- Black label field on the roof of a small aluminium servo case.
- Sits in a pocket 0.4 mm deep. Datum: middle of the case. Pocket corners are at (±3, −10.7), (±7, −6.9) and (±7, 2.8) mm, each rounded to 0.9 mm.
- The pocket's rim has a 0.25 mm chamfer.
- It must not stand above the roof, where fingers and tools would catch its edge.
- No load. The case gets warm, and hands and dust reach it.
- Put on last, by hand.
- 3,000 a year.

A flat label without load needs only film, so it is die cut from black adhesive PC.

The outline is that of the pocket, drawn in by 0.15 mm all round. This gives 13.7 × 13.2 mm, with corners of 0.75 mm, and lets a hand place it without a jig or a curled edge. At 0.3 mm thick it lies 0.1 mm below the roof, so nothing catches its edge. The two cut corners at one end allow only one way round.

The part in CadQuery (millimetres):

```python
"""Badge."""

import cadquery as cq

BADGE_OUTLINE = [(3, -10.7), (7, -6.9), (7, 2.8)]  # right half of the pocket
BADGE_R = 0.9
BADGE_T = 0.3
BADGE_GAP = 0.15


def both_halves(points):
    return points + [(-x, y) for x, y in reversed(points)]


badge = (
    cq.Workplane("XY")
    .polyline(both_halves(BADGE_OUTLINE))
    .close()
    .offset2D(-BADGE_GAP)
    .extrude(BADGE_T)
    .edges("|Z")
    .fillet(BADGE_R - BADGE_GAP)
)

result = badge
```
